This is the front half of the right shoulder of a posable toy robot: it turns with the shoulder and carries the upper arm, which also swings sideways from 6° inward to 40° outward and must stop at both ends. From the point where the two axes cross, with x outward and z up the arm, the torso's flat side stands at x -13.3; a 7 mm square drive, set on its corner, enters at x -13 and has a 13 mm flange behind it from x -11.4 to -9.7. The arm's hub face is 5.5 mm forward, with a 5 mm trunnion reaching to 10 mm and a 4.8 x 1 mm O-ring on it that must give about 30 mN m of friction, and its neck, 10 mm deep and reaching 3.8 mm inward and 5.2 mm outward, hangs out below; the rear half, with 5.2 mm sockets 1 mm deep for this half's screw bosses, closes on the axes' plane with two 2.3 x 8 mm thread-forming screws, whose heads seat 2.6 mm behind it, indoors, at 200,000 a year.

The part is both a visible cap and a bearing, so I mould it as a 1.5 mm ABS shell that opens straight toward the seam.

A boss inside ends 0.15 mm from the arm's hub. Its bore is 5.3 mm, for the 5 mm trunnion. At the mouth lies a ring seat of 3.3 mm radius. That leaves 0.8 mm for the 1 mm cord, a squeeze of 20%, which gives the friction. A 20° lead-in, 0.5 mm long, lets the ring slide in without being cut.

The arm's neck leaves through a slot whose ends are set at the two limits of swing, so the cap itself is the stop. These ends lean 3° so that the mould's halves can shut on them.

Half of the square drive's seat is cut in the inner wall, with 0.05 mm of play at its corners. Two screw bosses take screws from behind, so none shows in front, and ribs tie them to the wall. The lower tie fills the cap's inner bottom corner; left solid, that would be about 4.5 mm thick or three times the wall, and would leave a sink mark on the cap. So the corner has a 1.5 mm core hole from behind at x -10.9, z -16.7, which ends 5 mm forward of the seam, since the solid runs on to about 8 mm there; at least 1.2 mm of plastic stays round the hole. The hole overlaps the screw boss by 0.3 mm, so it starts at the boss's end and leaves a shallow groove in its side: the core pin then draws straight out. About 3.4 mm, still over twice the wall, then remains where the boss meets the walls, and the first mouldings must be looked at for sink there.

The part in CadQuery (millimetres):

```python
"""Shoulder cap base right.

The origin is where the two axes cross, z is up the arm and the front is -y.
The piece is drawn as the left one, with x outward, and mirrored at the end: in the result, outward is -x.
"""

import math
import cadquery as cq

THIN_WALL, RIB_DRAFT = 1.5, 0.6
LIP = 1.0
SNUG = 0.05
PLAY = 0.15
SCREW_LONG = 8
PILOT_R = 0.95
PILOT_DEPTH = 16.5
BOSS_R = 2.5
WELL_FLOOR = 1.6
RING_ROOM = 0.8
RING_GROOVE = 1.3
PIVOT_R = 2.5
RING_LEAD_ANGLE = 20
RING_LEAD_R = 0.2
SHOULDER_LEAD = 0.5
SPREAD_RANGE = (-6, 40)
SHOULDER_FACE = 13
CAP = [(-SHOULDER_FACE, -20.5, 13.2, 11.5), (-7, -18.3, 13.5, 12.2), (0, -14.2, 13.2, 12.3), (6, -11, 11.5, 10.8), (10, -7.3, 7.6, 7.8), (12.3, -3.3, 3.3, 4)]  # x, z from, z to, depth
CAP_BALL = [(10.8, 4), (10.7, 9), (9.3, 13), (7, 15.6)]  # radius, h
CAP_DISC_R = 6
CAP_SCREWS = [(-8.8, -14.6), (-6.5, 9)]  # from behind
CORE, CORE_R, CORE_END = (-10.9, -16.7), 0.75, 5  # core hole against sink, in the corner that the lower screw's tie fills
SQUARE = 7
ARM_HUB_Y = 5.5
ARM_NECK_X = (3.8, 5.2)
ARM_NECK_Y = 5


def polar(r, angle):
    return r * math.cos(math.radians(angle)), r * math.sin(math.radians(angle))


def turned(points, angle):
    c, s = polar(1, angle)
    return [(a * c - z * s, a * s + z * c) for a, z in points]


def slope(angle):
    return math.tan(math.radians(angle))


def running(steps):
    """The running total of some steps, from 0."""
    run = [0]
    for step in steps:
        run.append(run[-1] + step)
    return run


def span(run, s):
    """The index of the step in which s lies."""
    return min(sum(r <= s for r in run), len(run) - 1) - 1


def spaced(rows, count, eased=True):
    """Rows at even steps along curves that pass through the given ones and never overshoot them."""
    steps = [math.hypot(b[0] - a[0], max(abs(v - u) for u, v in zip(a[1:], b[1:]))) for a, b in zip(rows, rows[1:])]
    rates = [[(v - u) / h for u, v in zip(a, b)] for a, b, h in zip(rows, rows[1:], steps)]
    slopes = [rates[0], *([2 * p * q / (p + q) if p * q > 0 else 0 for p, q in zip(a, b)] for a, b in zip(rates, rates[1:])), rates[-1]]
    run, out = running(steps), []
    for i in range(count):
        s = i * run[-1] / (count - 1)
        k = span(run, s)
        t, h = (s - run[k]) / steps[k], steps[k]
        ends = zip(rows[k], rows[k + 1], *((slopes[k], slopes[k + 1]) if eased else (rates[k], rates[k])))
        out.append([(1 + 2 * t) * (1 - t) ** 2 * a + t * (1 - t) ** 2 * h * p + t * t * (3 - 2 * t) * b + t * t * (t - 1) * h * q for a, b, p, q in ends])
    return out


def shrunk(rows, inset):
    """The rows of the body that lies so far inside."""
    x0, x1 = rows[0][0], rows[-1][0]
    out = []
    for row in rows:
        x = x0 + inset + (row[0] - x0) * (x1 - x0 - 2 * inset) / (x1 - x0)
        near = [(r, math.sqrt(max(inset**2 - (r[0] - x) ** 2, 0))) for r in rows if abs(r[0] - x) <= inset + 1e-9]
        out.append([x, *(s * min(s * r[i] - d for r, d in near) for i, s in ((1, -1), (2, 1), (3, 1)))])
    return out


def hull(rows, full, inset=0, draft=1, count=12):
    """A smooth, drafted body through rows (x, z from, z to, depth), which runs a little past the parting. full: 2 an ellipse, 5 nearly square."""
    rows = spaced(rows, 400)
    middle, reach = (rows[0][0] + rows[-1][0]) / 2, (rows[-1][0] - rows[0][0]) / 2
    sections = []
    for x, z0, z1, high in spaced(shrunk(rows, inset) if inset else rows, count, eased=False):
        centre, half, fine = (z0 + z1) / 2, (z1 - z0) / 2, []
        for k in range(201):
            c, s = polar(1, k * 0.9)
            r = (abs(c) ** full + abs(s) ** full) ** (-1 / full)
            fine.append((centre + r * c * (half - slope(draft) * r * s * high), r * s * high))
        run = running(math.dist(p, q) for p, q in zip(fine, fine[1:]))
        step, points = run[-1] / 14, []
        for k in range(15):
            i = span(run, k * step)
            t = (k * step - run[i]) / (run[i + 1] - run[i])
            points.append([u + (v - u) * t for u, v in zip(fine[i], fine[i + 1])])
        points = [*((z1 + slope(draft) * k * step, -k * step) for k in (2, 1)), *points, *((z0 - slope(draft) * k * step, -k * step) for k in (1, 2))]
        points = [cq.Vector(x + slope(draft) * h * (middle - x) / reach, -h, z) for z, h in points]
        sections.append(cq.Wire.assembleEdges([
            cq.Edge.makeSpline(points, parameters=list(range(len(points)))),
            cq.Edge.makeLine(points[-1], points[0]),
        ]))
    return cq.Solid.makeLoft(sections)


def post(spot, r, h0, h1, draft):
    """A round post or hole with radius r at h0, narrower toward h1 by the draft."""
    length = h1 - h0
    return cq.Solid.makeCone(r, r - length * slope(draft), length, cq.Vector(spot[0], -h0, spot[1]), cq.Vector(0, -1, 0))


def boss(spot, r, h0=0, h1=40):
    return post(spot, r, h0, h1, -RIB_DRAFT)


def dome(profile):
    """A turned boss along the pull, from (radius, height) points."""
    points = [(0, -profile[0][1]), *((r, -h) for r, h in profile), (0, -profile[-1][1])]
    return cq.Workplane("XY").polyline(points).close().revolve(360, (0, 0, 0), (0, 1, 0))


def height(body, spot):
    """How high a body reaches over a place."""
    line = cq.Edge.makeLine(cq.Vector(spot[0], 20, spot[1]), cq.Vector(spot[0], -40, spot[1]))
    return max((-v.Y for v in line.intersect(body.val()).Vertices()), default=0)


def cap_skin(inset):
    top = CAP_BALL[-1][1]
    rim = [(-(h - inset * k / 3), r - inset * (1 - k / 6)) for k, (r, h) in enumerate(CAP_BALL)]
    skin = (
        cq.Workplane("YZ")
        .spline(rim)
        .lineTo(rim[-1][0], 0)
        .lineTo(rim[0][0], 0)
        .close()
        .revolve(360, (0, 0, 0), (1, 0, 0))
        .union(hull(CAP, 2.6, inset))
    )
    if not inset:
        skin = skin.cut(dome([(CAP_DISC_R - 0.3, top - 0.5), (CAP_DISC_R + 0.2, top + 0.1)]))
        skin = skin.union(dome([(CAP_DISC_R - 1.2, top - 1), (CAP_DISC_R - 1.5, top), (CAP_DISC_R - 3, top + 0.5)]))
    return skin


# ties from the screw bosses to the wall, thicker toward the wall
low, high = CAP_SCREWS
tie_from, tie_to = 0.4, 40
growth = (tie_to - tie_from) * slope(RIB_DRAFT)

corner = [low, (-SHOULDER_FACE, low[1]), (-SHOULDER_FACE, CAP[0][1])]
low_tie = cq.Solid.makeLoft(
    [
        cq.Wire.makePolygon([cq.Vector(x, -h, z) for x, z in corner], close=True).offset2D(r)[0]
        for h, r in ((tie_from, 1.8), (tie_to, 1.8 + growth))
    ],
    True,
)

tie_length = CAP[0][2] - high[1]
high_tie = (
    cq.Workplane("XZ", origin=(high[0], -tie_from, high[1] + tie_length / 2))
    .slot2D(tie_length + 2 * 0.7, 2 * 0.7, 90)
    .workplane(offset=tie_to - tie_from)
    .slot2D(tie_length + 2 * (0.7 + growth), 2 * (0.7 + growth), 90)
    .loft(ruled=True)
)

# the room inside, less the ribs and bosses that stand in it
inner = cap_skin(THIN_WALL)
room = inner.cut(boss((0, 0), PIVOT_R + 2, ARM_HUB_Y + PLAY)).cut(low_tie).cut(high_tie)
for p in CAP_SCREWS:
    room = room.cut(boss(p, BOSS_R, -LIP))

front = cq.Workplane("XZ").rect(100, 100).extrude(40)
part = cap_skin(0).intersect(front).cut(room)

# screw bosses, which cross the seam, and the holes for thread-forming screws
for p in CAP_SCREWS:
    part = part.union(boss(p, BOSS_R, -LIP, 0.5))
for p in CAP_SCREWS:
    end = min(max(height(inner, p) - 0.4, SCREW_LONG - WELL_FLOOR - LIP + 0.55), PILOT_DEPTH - LIP)
    part = part.cut(post(p, PILOT_R, -LIP - 0.5, end, RIB_DRAFT))

# the seat of the driving square
square = (
    cq.Workplane("YZ", origin=(-45, 0, 0))
    .polygon(4, SQUARE * math.sqrt(2) + 2 * SNUG)
    .extrude(45 + 2.5 - SHOULDER_FACE)
)

# the slot whose ends stop the arm's sideways swing
ends = [turned([(x, -6), (x, -45)], angle) for x, angle in zip((-ARM_NECK_X[0], ARM_NECK_X[1]), SPREAD_RANGE)]
slot_depth = ARM_NECK_Y + 0.25 + 3
swing_slot = (
    cq.Workplane("XZ", origin=(0, 3, 0))
    .polyline([*ends[0], (35, -50), *ends[1][::-1]])
    .close()
    .offset2D(slot_depth * slope(3), "intersection")
    .extrude(slot_depth, taper=3)
)

trunnion_bore = post((0, 0), PIVOT_R + PLAY, ARM_HUB_Y, CAP_BALL[-1][1] - 2, RIB_DRAFT)

# the bore for an O-ring, with a rounded lead-in
seat_r, seat_h = PIVOT_R + RING_ROOM, ARM_HUB_Y + PLAY
flare = seat_r + SHOULDER_LEAD * slope(RING_LEAD_ANGLE)
ring_seat = (
    dome([
        (flare + 0.3, seat_h - 1),
        (flare + 0.3, seat_h),
        (flare, seat_h),
        (seat_r, seat_h + SHOULDER_LEAD),
        (seat_r, seat_h + RING_GROOVE),
    ])
    .edges("%CIRCLE and (not <Y)")
    .filter(lambda e: e.radius() < flare + 0.1)
    .fillet(RING_LEAD_R)
)

part = part.cut(square).cut(swing_slot).cut(trunnion_bore).cut(ring_seat)
part = part.cut(post(CORE, CORE_R, -LIP - 0.1, CORE_END, RIB_DRAFT))  # from the boss's end on, lest the boss overhang it

result = part.mirror("YZ")
```
